A machine vise is closed by this screw, which turns but doesn't travel. X = 0 is the face that presses its thrust bearing; +X points to the nut.

- Bearing: 17 x 30 x 4, from X 0 to −4, in a 30.5 mm bore. Behind it a wall with a 17 mm bore reaches to X −17.5.
- A collar, M16 x 1.5 and 14 long, sits against the wall's outside and is slipped on from the drive end.
- Drive: a 12 mm hexagon socket that covers X −40 to −65.
- Nut: Tr18 x 4 left hand, threaded over its first 88 mm. Its near end, countersunk at 90° to 19 mm across, moves from X 112 (closed) to X 8 (open), where it must stop against the screw. It is closed 134 mm in.
- Hardest use: 54 N m at the drive and 32 kN of thrust toward −X, with many thousand clampings.
- Chips and coolant; 5,000 a year.

Between bearing and nut the screw is squeezed and twisted at once. A 13 mm shank sees 241 MPa of compression and 125 MPa of torsion, 324 MPa combined, so the screw is C45, turned from bar and hardened. The shank can't be thicker than the thread's 13.5 mm core, because the nut runs over it.

The thread covers X 57 to 141. It engages 29 mm with the vise closed and 39 fully open, and its tip stays inside the nut.

The shoulder fills the bearing's 30 mm and is 8 mm thick, since a thin disc would bend under the thrust and crack at the journal's corner. A 2.5 mm cone leads from it to the shank. Its front face is the stop for the nut.

Toward the drive each seat is smaller than the last, from the 17 mm ground journal to the M16 thread and a hexagon 13.5 across its corners, so bearing and collar slide on. The hexagon is 11.9 across flats.

CAD program (OpenSCAD, mm):

```openscad
// Lead screw. The origin is in the shoulder's bearing face.

$fn = 96;
eps = 0.01;

wall_x0 = -162.5;
wall_x1 = -149;
thread_d = 18;
thread_l = 84;
shank_d = 13;
// a stiff backing for the bearing; its cone to the shank enters the nut's countersink
shoulder_d = 30;
shoulder_l = 8;
shoulder_cone = 2.5;
// chamfers and reliefs
hex_edge = 1.5;
collar_start = 1.25;
relief_l = 3;
journal_edge = 1;
thread_start = 2.5;
runout = 4;
// needle bearing AXK 1730
journal_d = 17;
journal_play = 0.04;
washer_t = 1;
cage_t = 2;
collar_l = 14;
collar_thread = 16;
// 12 mm drive hexagon
hex_af = 12;
hex_play = 0.1;
hex_d = 13.5;
nut_l = 137;
plug_seat = 3;
hinge_x = -220;
eye_r = 9;
shoulder_x = wall_x1 + 2 * washer_t + cage_t;
hex_x0 = hinge_x + eye_r + 0.5 - shoulder_x;
hex_x1 = wall_x0 - collar_l - 1 - shoulder_x;
journal_x = wall_x0 + relief_l + 1 - shoulder_x;
relief_x = journal_x - relief_l;
thread_x1 = shoulder_l + nut_l - plug_seat - 1;
thread_x0 = thread_x1 - thread_l;

r_hex = hex_d / 2;
r_collar = collar_thread / 2;
r_journal = (journal_d - journal_play) / 2;
r_shank = shank_d / 2;
r_thread = thread_d / 2;

// Turned along z, points are [radius, position]
module screw() {
    rotate_extrude()
        polygon([
            [0, hex_x0], [r_hex - hex_edge, hex_x0], [r_hex, hex_x0 + hex_edge], [r_hex, hex_x1],
            [r_collar, hex_x1 + collar_start], [r_collar, relief_x - thread_start], [r_hex, relief_x], [r_hex, journal_x],
            [r_collar, journal_x], [r_journal, journal_x + journal_edge], [r_journal, 0], [shoulder_d / 2, 0], [shoulder_d / 2, shoulder_l],
            [r_shank + shoulder_cone, shoulder_l], [r_shank, shoulder_l + shoulder_cone], [r_shank, thread_x0 - runout], [r_thread, thread_x0],
            [r_thread, thread_x1 - thread_start], [r_thread - thread_start, thread_x1], [0, thread_x1],
        ]);
}

module hex_cutter() {
    translate([0, 0, hex_x0 - eps])
        linear_extrude(hex_x1 - hex_x0 + eps)
            difference() {
                circle(r = collar_thread);
                circle(d = (hex_af - hex_play) / cos(30), $fn = 6);
            }
}

rotate([0, 90, 0])
    difference() {
        screw();
        hex_cutter();
    }
```
